This body of a slide-in server power supply is 204 mm long, fits an 86.5x40.5 mm bay, carries everything inside and takes a 150 N handle pull; 200,000 a year. From its front, right, bottom corner (x back, y left, z up), the front holds a 40x40x28 mm fan at y 23.5, z 20, a C14 inlet at y 65.3, z 21, a 5 mm lamp at y 50, z 19, and handle screws 12.75 above and below that. The top takes a 1.6 mm board, underside z 33.4, its card edge standing out at the back, on posts at (12,79), (198.5,50), (196,5.5), (153.5,52.5) and (88.3,52), an M4 stud at (6,66) and twin contact springs at (44.5,41), with another pair in the right wall at x 21.3, z 18.5. The left wall takes latch rivets at x 46 and 55, z 20, and two latch teeth at x 5-16, z 12.4 and 27.6; the latch's arm, 16 mm high, leaves through the front beside that wall and swings 5 mm inward there. A cover slides 4.5 mm forward underneath, screwed at x 90 and 175, z 7.2, and from below at (6.5,57.5).

One folded piece carries the load without joints, so I stamp top, walls and front together from 1 mm galvanised steel in a progressive die, at 86 x 40 mm outside. That leaves 38 mm inside, too little for the fan, so the top is cut open over it and two folded lips, 4.5 mm deep, locate it.

The front panel hangs from the top. Beside the inlet only 7.7 mm of sheet remains across the upper handle screw. If the handle keeps the panel flat, half of 150 N bends that strip to about 230 MPa, close to yield, so this needs a pull test. A foot at the panel's lower edge, with a tapped collar, ties it to the cover.

Rivet and screw holes in the walls are countersunk, because the bay leaves only 0.5 mm. A ledge folded from the right wall carries the board's front corner. Two open hems on that wall's lower edge take the cover's lip, so that side needs no screws.

The model, in FreeCAD:

```python
"""Chassis."""

import FreeCAD as App
import Part
from FreeCAD import Vector
from math import copysign, cos, radians, sin

XY = App.Rotation()
XZ = App.Rotation(Vector(1, 0, 0), 90)        # normal to -y
YZ = App.Rotation(Vector(1, 1, 1), 120)       # normal to +x

L, W, H = 204, 86, 40
T, R = 1, 1                                   # sheet, inside bend radius
BEND = T + R
M3, M3_CLEAR, M3_SINK = 3, 3.2, 4.6           # thread, clearance hole, countersink of a small flat head
COLLAR_H = 1.1
FAN, FAN_DEEP, FAN_PITCH, FAN_Y = 40, 28, 32, 23.5
FAN_SCREWS = [(FAN_Y + a * FAN_PITCH / 2, H / 2 + b * FAN_PITCH / 2) for a in (-1, 1) for b in (-1, 1)]
FAN_HOLE = 4.8
LUG = 8
FAN_PLAY = 0.4
WINDOW_Y0, WINDOW_Y1, WINDOW_X = FAN_Y - FAN / 2 - FAN_PLAY, FAN_Y + FAN / 2 + FAN_PLAY, T + FAN_DEEP + 2 * FAN_PLAY + BEND
SIDE_LIP, REAR_LIP, LIP_DROP = (10, 21), (5.5, 42), 4.5
PANEL_Y0, PANEL_Y1, FLANGE_Y = 44.5, W - T - 0.2, 4.7
FOOT_Y, FOOT_X, FOOT_SCREW = (46, 62), 11, (6.5, 57.5)      # the front's foot on the cover
INLET_Y, INLET_Z = 65.3, 21
INLET_CUT = (19.8, 27.2)
STANDOFF_HOLE, STANDOFF_H = 4.2, 5
MID_STANDOFFS = [(153.5, 52.5), (88.3, 52)]                 # in the middle of the top
STANDOFFS = [(12, 79), (198.5, 50), (196, 5.5), *MID_STANDOFFS]
EARTH_AT = (6, 66)
M4 = 4
SLOT_X, FRONT_SLOT_Y = (192, 200), (62.5, 69.5)             # reliefs in the bends
LEDGE_X, LEDGE_W, LEDGE_REACH, LEDGE_WINDOW = 38, 3.5, 3.6, (30.4, 36.2)
END_LIP, END_GAP = 3.5, (45, 55)                            # over the card edge, parted at the standoff
FINGER_PITCH = 11.2
FINGER_WINDOW = (14.5, 7)
EYELET_X = 23
EYELET_PITCH = 12
EYELET_HOLE = 4.2
EYELET_SINK = 5
SPRING_PLANES = [App.Placement(Vector(44.5, 41, H - T), XY), App.Placement(Vector(21.3, T, 18.5), XZ)]
LEAF_T = 0.8
LEAF_H = 16
LEAF_Z = 20
JOGGLE = 1
LEAF_RIVETS = (46, 55)
ARM_Y = W - T - JOGGLE - LEAF_T / 2
TOOTH_X = 5
TOOTH_RAMP = 16
TOOTH_SLOT = (TOOTH_X - 1.5, TOOTH_RAMP + 0.5)              # the teeth swing toward the front as they sink
LATCH_TRAVEL = 5                                            # at the front panel
NOTCH_Y = ARM_Y - LEAF_T / 2 - LATCH_TRAVEL
HANDLE_Y = 50
HANDLE_Z = 19
HANDLE_H = 33
LEG_H = 7.5
HANDLE_SCREWS = [HANDLE_Z + s * (HANDLE_H - LEG_H) / 2 for s in (-1, 1)]
LAMP_D = 5
SIDE_PLAY = 0.3
COVER_SLIDE = 4.5
HOOK_X, HOOK_W, HOOK_Z, HOOK_LEG, HOOK_FLARE = (58, 190.5), 5, 2.4, 2.5, 10     # open hems that take the near lip
HOOK_R = T / 2 + SIDE_PLAY
FLOOR_TAB, KEY_PLAY = (39, 45), 0.2                         # the floor's tab, in a notch of the near wall
COVER_SCREWS, COVER_SCREW_Z, KEY_Z, KEY_H = (90, 175), 7.2, 21.5, 3
PCB_T = 1.6
PCB_Z = H - STANDOFF_H - PCB_T                              # the face that carries the parts


def block(x0, x1, y0, y1, z0, z1):
    return Part.makeBox(x1 - x0, y1 - y0, z1 - z0, Vector(x0, y0, z0))


def prism(points, direction):
    return Part.Face(Part.makePolygon([*points, points[0]])).extrude(direction)


def rounded(solid, radius, middles):
    """Fillet the edges whose middles are given."""
    edges = [min(solid.Edges, key=lambda e: e.CenterOfMass.distanceToPoint(m)) for m in middles]
    return solid.makeFillet(radius, edges)


def strip(plane, offset, points, width):
    """Sheet bent along the middle line 'points', extruded from the offset plane."""
    points = [Vector(x, y, 0) for x, y in points]
    lefts = [Vector(0, 0, 1).cross(b - a).normalize() for a, b in zip(points, points[1:])]
    mitres = [(a + b) * (T / 2 / (1 + a.dot(b))) for a, b in zip([lefts[0], *lefts], [*lefts, lefts[-1]])]
    outline = [p - m for p, m in zip(points, mitres)] + [p + m for p, m in zip(points, mitres)][::-1]
    bent = prism(outline, Vector(0, 0, width))
    for p, m, a, b in zip(points[1:-1], mitres[1:-1], lefts, lefts[1:]):
        inward = m * copysign(1, a.cross(b).z)
        for corner, radius in ((p + inward, R), (p - inward, R + T)):
            bent = rounded(bent, radius, [corner + Vector(0, 0, width / 2)])
    bent.Placement = App.Placement(plane.multVec(Vector(0, 0, offset)), plane)
    return bent


def windows(placement, points, width, height, r=0.5):
    """Cutters for round-cornered openings, one sheet deep."""
    cutters = []
    for x, y in points:
        cutter = Part.makeBox(width, height, T, Vector(x - width / 2, y - height / 2, 0))
        cutter = rounded(cutter, r, [Vector(x + a * width / 2, y + b * height / 2, T / 2)
                                     for a in (-1, 1) for b in (-1, 1)])
        cutter.Placement = placement
        cutters.append(cutter)
    return cutters


def countersunk(at, direction, hole, sink):
    """Cutter for a 90 degree countersunk hole, one sheet deep."""
    deep = (sink - hole) / 2
    cone = Part.makeCone(sink / 2, hole / 2, deep, at, direction)
    return cone.fuse(Part.makeCylinder(hole / 2, T - deep, at + direction * deep, direction))


mid, top, under = T / 2, H - T / 2, H - BEND - T
lip_y, lug_y0, lug_y1 = WINDOW_Y1 + BEND, FAN_Y - FAN_PITCH / 2 + 5, FAN_Y + FAN_PITCH / 2 - 4

chassis = strip(YZ, 0, [(mid, 0), (mid, top), (W - mid, top), (W - mid, 0)], L)
for cutter in (
    block(0, WINDOW_X, WINDOW_Y0, WINDOW_Y1, under, H),                     # fan window
    block(0, SIDE_LIP[1] + T, WINDOW_Y1, lip_y, under, H),
    block(0, BEND, lip_y, W - BEND, under, H),
    block(0, BEND + T / 2, W - BEND - T, W - BEND, under, H),
    block(0, BEND, 0, T, 0, under),
    block(0, BEND + T / 2, 0, T, under, H - BEND),
):
    chassis = chassis.cut(cutter)

# Lips that locate the fan
chassis = chassis.fuse(
    strip(YZ, SIDE_LIP[0], [(lip_y + T, top), (WINDOW_Y1 + mid, top), (WINDOW_Y1 + mid, H - LIP_DROP)],
          SIDE_LIP[1] - SIDE_LIP[0])
).fuse(
    strip(XZ, -REAR_LIP[1], [(WINDOW_X + T, top), (WINDOW_X - BEND + mid, top), (WINDOW_X - BEND + mid, H - LIP_DROP)],
          REAR_LIP[1] - REAR_LIP[0])
)

# Front panel with its foot, and the near wall's flange; each has two lugs for the fan
chassis = chassis.fuse(
    strip(XZ, BEND + T - W, [(BEND + T, top), (mid, top), (mid, under)], W - BEND - T - lip_y)
).fuse(
    strip(XY, 0, [(BEND + T, mid), (mid, mid), (mid, BEND + T)], under)
)
panel = prism(
    [Vector(0, y, z) for y, z in (
        (lug_y1, 0), (PANEL_Y1, 0), (PANEL_Y1, under), (WINDOW_Y1 - 0.7, under), (WINDOW_Y1 - 0.7, H), (lug_y1, H),
        (lug_y1, H - LUG), (PANEL_Y0, H - LUG), (PANEL_Y0, LUG), (lug_y1, LUG))],
    Vector(T, 0, 0))
panel = rounded(panel, 2, [Vector(mid, lug_y1, z) for z in (0, LUG, H - LUG, H)])
panel = rounded(panel, 1.5, [Vector(mid, PANEL_Y0, z) for z in (LUG, H - LUG)])
flange = prism(
    [Vector(0, y, z) for y, z in (
        (BEND, 0), (lug_y0, 0), (lug_y0, LUG), (FLANGE_Y, LUG), (FLANGE_Y, H - LUG), (lug_y0, H - LUG), (lug_y0, H),
        (FLANGE_Y, H), (FLANGE_Y, under), (BEND, under))],
    Vector(T, 0, 0))
flange = rounded(flange, 2, [Vector(mid, lug_y0, z) for z in (0, LUG, H - LUG, H)])
flange = rounded(flange, 1.5, [Vector(mid, FLANGE_Y, z) for z in (LUG, H - LUG)])

front = panel.fuse(flange)
holes = [(y, z, FAN_HOLE) for y, z in FAN_SCREWS]
holes += [(HANDLE_Y, z, M3_CLEAR) for z in HANDLE_SCREWS]
holes += [(HANDLE_Y, HANDLE_Z, LAMP_D)]
for y, z, d in holes:
    front = front.cut(Part.makeCylinder(d / 2, T, Vector(0, y, z), Vector(1, 0, 0)))

slot_z, slot_r = HANDLE_Z + HANDLE_H / 2 + 0.3, 1.2 / 2
slot_y0, slot_y1 = HANDLE_Y - 3.5 / 2 + slot_r, HANDLE_Y + 3.5 / 2 - slot_r
a, b = Vector(0, slot_y0, slot_z - slot_r), Vector(0, slot_y1, slot_z - slot_r)
c, d = Vector(0, slot_y1, slot_z + slot_r), Vector(0, slot_y0, slot_z + slot_r)
slot = Part.Wire([
    Part.LineSegment(a, b).toShape(),
    Part.Arc(b, Vector(0, slot_y1 + slot_r, slot_z), c).toShape(),
    Part.LineSegment(c, d).toShape(),
    Part.Arc(d, Vector(0, slot_y0 - slot_r, slot_z), a).toShape(),
])
front = front.cut(Part.Face(slot).extrude(Vector(T, 0, 0)))

front_plane = App.Placement(Vector(0, 0, 0), YZ)
front = front.cut(windows(front_plane, [(INLET_Y, INLET_Z)], *INLET_CUT))
front = front.cut(windows(front_plane, [(W, LEAF_Z)], 2 * (W - NOTCH_Y), LEAF_H + 1.2))

chassis = (
    chassis.fuse(front)
    .cut(block(0, T, FOOT_Y[0] - T, FOOT_Y[1] + T, 0, T + BEND))
    .fuse(strip(XZ, -FOOT_Y[1], [(mid, T + BEND + mid), (mid, T + mid), (FOOT_X, T + mid)], FOOT_Y[1] - FOOT_Y[0]))
)

# A drawn collar, tapped M3, on the foot's inner face
chassis = chassis.fuse(
    Part.makeCylinder((M3 + T) / 2, COLLAR_H, Vector(*FOOT_SCREW, 2 * T))
).cut(
    Part.makeCylinder(M3 / 2, T + COLLAR_H, Vector(*FOOT_SCREW, T))
)

# Lips over the card edge
for y0, y1 in ((BEND + T, END_GAP[0]), (END_GAP[1], W - BEND - T)):
    chassis = chassis.cut(block(L - BEND, L, y0, y1, under, H))
    for y in (y0 - T, y1):
        chassis = chassis.cut(block(L - BEND - T / 2, L, y, y + T, under, H))
    chassis = chassis.fuse(strip(XZ, -y1, [(L - BEND - T, top), (L - mid, top), (L - mid, H - END_LIP)], y1 - y0))

# Ledge under the board's near corner
chassis = chassis.cut(
    block(LEDGE_X - LEDGE_W / 2 - T, LEDGE_X + LEDGE_W / 2 + T, 0, T, *LEDGE_WINDOW)
).fuse(
    strip(YZ, LEDGE_X - LEDGE_W / 2, [(mid, LEDGE_WINDOW[0]), (mid, PCB_Z - mid), (LEDGE_REACH, PCB_Z - mid)], LEDGE_W)
)

# Reliefs in the bends, notches for the cover's keys and tab, slots for the latch teeth
chassis = (
    chassis
    .cut(block(*SLOT_X, 0, BEND, under, H))
    .cut(block(*SLOT_X, W - BEND, W, under, H))
    .cut(block(0, BEND, *FRONT_SLOT_Y, H - 2 * BEND, H))
    .cut(block(L - T, L, 0, W, KEY_Z - KEY_H / 2 - KEY_PLAY, KEY_Z + KEY_H / 2 + KEY_PLAY))
    .cut(block(FLOOR_TAB[0] - 0.5, FLOOR_TAB[1] + COVER_SLIDE + 0.5, 0, T, 0, T + KEY_PLAY))
    .cut(windows(App.Placement(Vector(0, W, 0), XZ),
                 [(sum(TOOTH_SLOT) / 2, LEAF_Z + s * (LEAF_H - LEAF_T) / 2) for s in (-1, 1)],
                 TOOTH_SLOT[1] - TOOTH_SLOT[0], 2))
)

# Finger windows and countersunk eyelet holes of the springs
for plane in SPRING_PLANES:
    chassis = chassis.cut(windows(plane, [(0, s * FINGER_PITCH / 2) for s in (-1, 1)], *FINGER_WINDOW))
    inward = plane.Rotation.multVec(Vector(0, 0, -1))
    for s in (-1, 1):
        at = plane.multVec(Vector(EYELET_X, s * EYELET_PITCH / 2, T))
        chassis = chassis.cut(countersunk(at, inward, EYELET_HOLE, EYELET_SINK))

# Standoffs and earth stud in the top, rivets and cover screws in the far wall
for x, y in STANDOFFS:
    chassis = chassis.cut(Part.makeCylinder(STANDOFF_HOLE / 2, T, Vector(x, y, H - T)))
chassis = chassis.cut(Part.makeCylinder(M4 / 2, T, Vector(*EARTH_AT, H - T)))
for x in LEAF_RIVETS:
    chassis = chassis.cut(countersunk(Vector(x, W, LEAF_Z), Vector(0, -1, 0), EYELET_HOLE, EYELET_SINK))
for x in COVER_SCREWS:
    chassis = chassis.cut(countersunk(Vector(x, W, COVER_SCREW_Z), Vector(0, -1, 0), M3_CLEAR, M3_SINK))

hook_y, hook_out = T + HOOK_R, HOOK_R + T
flare = radians(HOOK_FLARE)
across, along = Vector(0, cos(flare), -sin(flare)), Vector(0, sin(flare), cos(flare))
for x in HOOK_X:                                    # hooks between two reliefs
    chassis = chassis.cut(block(x - HOOK_W / 2, x + HOOK_W / 2, 0, T, 0, HOOK_Z))
    for a in (x - HOOK_W / 2 - T, x + HOOK_W / 2):
        chassis = chassis.cut(block(a, a + T, 0, T, 0, HOOK_Z + T / 2))
    centre = Vector(x - HOOK_W / 2, hook_y, HOOK_Z)
    outer, inner = centre + across * hook_out, centre + across * HOOK_R
    outer_end, inner_end = outer + along * HOOK_LEG, inner + along * HOOK_LEG
    outer_start, inner_start = centre - Vector(0, hook_out, 0), centre - Vector(0, HOOK_R, 0)
    hook = Part.Wire([
        Part.Arc(outer_start, centre - Vector(0, 0, hook_out), outer).toShape(),
        Part.LineSegment(outer, outer_end).toShape(),
        Part.LineSegment(outer_end, inner_end).toShape(),
        Part.LineSegment(inner_end, inner).toShape(),
        Part.Arc(inner, centre - Vector(0, 0, HOOK_R), inner_start).toShape(),
        Part.LineSegment(inner_start, outer_start).toShape(),
    ])
    chassis = chassis.fuse(Part.Face(hook).extrude(Vector(HOOK_W, 0, 0)))

result = chassis.removeSplitter()
Part.show(result)
```
